- Two of these walls hold a stack of eleven steel arc plates in a breaker pole and insulate their edges.
- Datum: middle of the stack, seen from the side; y along the plates, z up the stack.
- Plates: 3 mm thick, at 4.6 mm pitch in z, each set 1 mm further toward −y than the one below.
- Each plate has one tab a side, 6 mm long in y and 2.8 mm proud, to be staked over outside the wall. On this side the tabs' middles lie alternately 5.25 mm to −y and to +y of the stack's leaning centre line, starting with −y at the bottom. On the other side they alternate the opposite way.
- Room: 36.5 mm in y, 75.8 mm in z.
- A fault arc burns between the plates for a few milliseconds.
- 80,000 a year.

Vulcanised fibre suits a wall beside an arc: it insulates, and its surface gives off gas that helps cool the arc. Sheet 2 mm thick leaves 0.8 mm of each tab to stake over.

The blank is a plain rectangle, 35.9 x 75.6 mm, which nearly fills the room, so the stack cannot shift far. Eleven slots of 6.3 x 3.3 mm take the tabs, which are 6 x 3 mm, with 0.15 mm clear all round. In slots of the tabs' own size, a tab slightly over size or a slot slightly under would jam.

With all the slots in one column, only 4.6 − 3.3 = 1.3 mm of fibre would be left between them, too thin to cut and stake cleanly. The alternating tabs leave 5.9 mm between slots in a column, and more than 3.4 mm diagonally from one column to the next.

The slot pattern falls on the opposite side's pattern when the wall is turned end for end. One steel-rule die therefore cuts both walls, and the assembler has no left and right to sort.

The part in build123d (millimetres):

```python
"""Chute wall. The left wall; turned end for end, it is the right one.

Drawn flat about the middle of the stack: x here is the brief's y, and y here is its z.
"""

from build123d import *

PLAY = 0.2
CEILING = 99
LINER_U = (62.5, 83)
PLATE_T = 3
FIBRE = 2
PLATE_TABS = ((6.5, 12.5), (17, 23))
TAB_PLAY = 0.15  # all round each tab in its slot
PLATES, PLATE_STEP, CHUTE = 11, Vector(-1, 4.6), Vector(101.25, 61)  # the stack leans along the path of the arc horns
PLATE_PLACES = [PLATE_STEP * (k - PLATES // 2) - Vector((PLATE_TABS[0][0] + PLATE_TABS[1][1]) / 2, 0) for k in range(PLATES)]
CHUTE_H, BAFFLE_U = 2 * (CEILING - PLAY - CHUTE.Y), 120.5
CUT = Mode.SUBTRACT


def span(size, inset=0):
    low, high = sorted(size) if isinstance(size, tuple) else (-size, size)
    return low + inset, high - inset


def about(middle, half):
    return middle - half, middle + half


def patch(xs, ys, mode=Mode.ADD, at=(0,)):
    (x0, x1), (y0, y1) = span(xs), span(ys)
    with Locations(*[(x + x0, y0) for x in at]):
        Rectangle(x1 - x0, y1 - y0, align=Align.MIN, mode=mode)


with BuildPart() as wall:
    with BuildSketch():
        Rectangle(BAFFLE_U - FIBRE / 2 - LINER_U[1] - 0.6, CHUTE_H)
        for k, place in enumerate(PLATE_PLACES):
            patch(span(PLATE_TABS[k % 2], -TAB_PLAY), about(place.Y, PLATE_T / 2 + TAB_PLAY), CUT, [place.X])
    extrude(amount=FIBRE / 2, both=True)

result = wall.part
```
